In each of a prosthetic hand's six worm drives, the worm goes in through the housing's root, and this part then closes the hole, carries the worm's outer bearing and sets its end float to 0.02 mm. The bore is 7.5 mm across, and its wall allows 8 mm at the mouth. The bearing is a bronze guide 3.2 mm across with a 4.6 mm flange; its shank goes 1.7 mm deep, and the flange's back lies 3.7 mm inside the mouth. A tapped M2 hole enters the bore from the side, 3 mm inside the mouth. When a digit is open, its carrier's stop wall stands only 0.1 mm off the root, so the part mustn't stand out of the mouth. When a digit is driven open against its stop, the worm pushes outward with up to 150 N. We need 1,200 a year.

End float of 0.02 mm can't be left to tolerances, so the part has to be adjustable: an M8 x 0.5 thread, on which 0.02 mm is about 14 degrees of turn. Its core is the 7.5 mm of the bore, so the worm still passes. The thread is 1.8 mm long and sees less than 10 MPa at 150 N.

Ahead of it a plain 6 mm neck reaches under the side hole. A set screw tightens on the neck and locks the setting without bruising the thread. The guide is pressed into a 3.2 mm hole reamed 1.9 mm deep, in the same turned piece as the thread, because only the thread centres it. Two 1.2 mm holes in the outer face take a pin spanner, so the cap can end flush with the root. It is turned from 7075 and anodised.

The model, in CadQuery:

```python
"""End cap. Its M8 x 0.5 thread takes the worm's thrust and sets the end float; a set screw, tightened on its neck, locks it.

Z runs into the bore from the cap's outer face, which lies about 0.1 mm inside the mouth.
"""

import cadquery as cq

LEAD_IN = 0.3
OUTER_GUIDE_D = 3.2
CAP_D = 8
CAP_THREAD_L = 1.8
CAP_NECK_D = 6
CAP_L = 3.6
CAP_REAMED = 1.9
CAP_DRILLED = 2.4
SPANNER_HOLES, SPANNER_HOLE_D, SPANNER_HOLE_L = [(0, 2.5), (0, -2.5)], 1.2, 1.2

cap = (
    cq.Workplane("XY")
    .circle(CAP_D / 2)
    .extrude(CAP_THREAD_L)
    .faces(">Z")
    .chamfer(LEAD_IN)
    .faces(">Z")
    .workplane()
    .circle(CAP_NECK_D / 2)
    .extrude(CAP_L - CAP_THREAD_L)
)
cap = cap.faces(">Z").workplane().hole(OUTER_GUIDE_D - 0.1, CAP_DRILLED)
cap = cap.faces(">Z").workplane().hole(OUTER_GUIDE_D, CAP_REAMED)
cap = cap.faces("<Z").workplane().pushPoints(SPANNER_HOLES).hole(SPANNER_HOLE_D, SPANNER_HOLE_L)

result = cap
```
